A gearbox needs its output shaft, 3,000 a year, to carry a belt pulley outside and a gear inside. Stations run backward from the mounting face. The customer's end is 16 k6 x 32 from -43 to -11 mm, with a 5 x 5 x 20 key and an M5 end thread; a seal for a 17 mm shaft fills -7 to 0; two 20 mm bore tapered roller bearings, back to back, have their outer faces at 5 and 58 mm. A gear with an 18 mm bore, 16 mm wide, sits from 63 mm on a 6 x 6 x 14 key, behind a shim and a spacer, and everything must end before 84 mm. The pulley pulls with 1 kN at -27 mm and 0.5 kN along the axis, and peak torque is 24 N m.

Bending from the pulley decides the strength. At the 17 mm seal track, next to the collar, 1 kN x 29.5 mm gives 61 MPa. With 25 MPa of torsion the combined stress is 75 MPa, which C45 carries.

The shaft is turned, its keyways are milled and the seal track is hardened against the lip. All seats are then ground to run true to each other.

A 25 mm collar stops the front bearing at 5 mm. Between the bearing seats the shaft drops to 19.6 mm, so the front bearing, which goes on from the gear's end, slides freely over that length. At 63 mm the diameter steps down to the gear's seat. The gear is pressed home against that step, and the shim in front of it sets the bearings' play. The seat is ground about 0.03 mm over 18 mm for the press fit, and a circlip groove follows the gear. The shaft ends at 83 mm.

The part in build123d (millimetres):

```python
"""Output shaft."""

from math import hypot
from build123d import *

SHAFT_END = -43
SHAFT_SHOULDER = -11
BEARING_PRESS = 0.012
WHEEL_PRESS = 0.03
LEAD_IN = 0.5
OUTPUT_BEARING = (20, 42, 15)
OUTPUT_SEAL = (17, 30, 7)
CLIP_18 = (17, 1.2, 1.3, 2.4, 3.9)  # DIN 471: groove, thickness, groove width, back, lug
CLIP_42 = (44.5, 1.75, 1.85, 4.1, 5.9)  # DIN 472, likewise
OUTPUT_KEY, WHEEL_KEY = (5, 20, 3), (6, 14, 3.5)  # DIN 6885 A: width, length, depth in the shaft
PITCH = {3: 0.5, 4: 0.7, 5: 0.8, 6: 1, 8: 1.25}
MESH_AT = 71
WHEEL_FACE = 16
WHEEL_FRONT, WHEEL_BACK = MESH_AT - WHEEL_FACE / 2, MESH_AT + WHEEL_FACE / 2
WHEEL_BORE = 18
WHEEL_KEY_AT = 71
SHAFT_D, END_THREAD, END_THREAD_DEPTH = 16, 5, 12.5  # shaft end 16 x 32, DIN 332 thread
OUTPUT_KEY_AT = -26.5
OUTER_BEARING_AT, INNER_BEARING_AT = 5, 43  # back to back, their cups against the case's two circlips
COLLAR_D, COLLAR_AT, WAIST_D, OUTPUT_TAIL = 25, 2.5, 19.6, 83
HANGING = (Align.CENTER, Align.CENTER, Align.MAX)


def outline(points, origin=0):
    """A half section's corners (radius, z) from origin; a third number chamfers that corner."""
    corners = []
    for k, (r, z, *edge) in enumerate(points):
        if not edge:
            corners.append((r, z - origin))
            continue
        for r1, z1, *_ in (points[k - 1], points[(k + 1) % len(points)]):
            part = edge[0] / hypot(r1 - r, z1 - z)
            corners.append((r + (r1 - r) * part, z + (z1 - z) * part - origin))
    return corners


def half_section(points, origin=0):
    with BuildSketch(Plane.XZ) as sketch:
        Polygon(*outline(points, origin), align=None)
    return sketch.sketch


def band(d0, d1, z, width):
    """The half section of a ring or groove."""
    return half_section([(d0 / 2, z), (d1 / 2, z), (d1 / 2, z + width), (d0 / 2, z + width)])


def drill_depth(d, depth):
    """The full diameter of a tapping drill runs past its thread."""
    return depth + 2 * PITCH[d]


def tapped_hole(d, depth):
    """Cuts blind threads, with their tapping drills, downward at the current locations."""
    Cylinder(d / 2, depth, align=HANGING, mode=Mode.SUBTRACT)
    Cylinder((d - PITCH[d]) / 2, drill_depth(d, depth), align=HANGING, mode=Mode.SUBTRACT)


def facing_front(x, y, z):
    return Location((x, y, z), (180, 0, 0))


def keyway(key, shaft_d, z):
    """Cuts a closed keyway into the +X side of a shaft."""
    width, length, depth = key
    with BuildSketch(Plane((shaft_d / 2 - depth, 0, z), x_dir=(0, 0, 1), z_dir=(1, 0, 0))) as slot:
        SlotOverall(length, width)
    extrude(slot.sketch, shaft_d, mode=Mode.SUBTRACT)


CASE_CLIPS = (OUTER_BEARING_AT + OUTPUT_BEARING[2], INNER_BEARING_AT - CLIP_42[1])
SEAT_R = (OUTPUT_BEARING[0] + BEARING_PRESS) / 2
WHEEL_SEAT_R = (WHEEL_BORE + WHEEL_PRESS) / 2
WAIST = [(SEAT_R, CASE_CLIPS[0] + 0.5), (WAIST_D / 2, CASE_CLIPS[0] + 2), (WAIST_D / 2, INNER_BEARING_AT - 2), (SEAT_R, INNER_BEARING_AT - 0.5)]
OUTPUT_SHAFT = [
    (0, SHAFT_END), (SHAFT_D / 2, SHAFT_END, 0.8), (SHAFT_D / 2, SHAFT_SHOULDER), (OUTPUT_SEAL[0] / 2, SHAFT_SHOULDER + 1), (OUTPUT_SEAL[0] / 2, COLLAR_AT, 1),
    (COLLAR_D / 2, COLLAR_AT, LEAD_IN), (COLLAR_D / 2, OUTER_BEARING_AT, 0.3), (SEAT_R, OUTER_BEARING_AT), *WAIST, (SEAT_R, WHEEL_FRONT, 0.3),
    (WHEEL_SEAT_R, WHEEL_FRONT), (WHEEL_SEAT_R, OUTPUT_TAIL, 0.8), (0, OUTPUT_TAIL)]
END_SINK_D = 8.1

with BuildPart() as shaft:
    revolve(half_section(OUTPUT_SHAFT), Axis.Z)
    revolve(band(CLIP_18[0], COLLAR_D, WHEEL_BACK, CLIP_18[2]), Axis.Z, mode=Mode.SUBTRACT)
    keyway(OUTPUT_KEY, SHAFT_D, OUTPUT_KEY_AT)
    keyway(WHEEL_KEY, WHEEL_BORE, WHEEL_KEY_AT)
    with Locations(facing_front(0, 0, SHAFT_END)):
        tapped_hole(END_THREAD, END_THREAD_DEPTH)
        CounterSinkHole(END_THREAD / 2, END_SINK_D / 2, 4, counter_sink_angle=60)

result = shaft.part
```
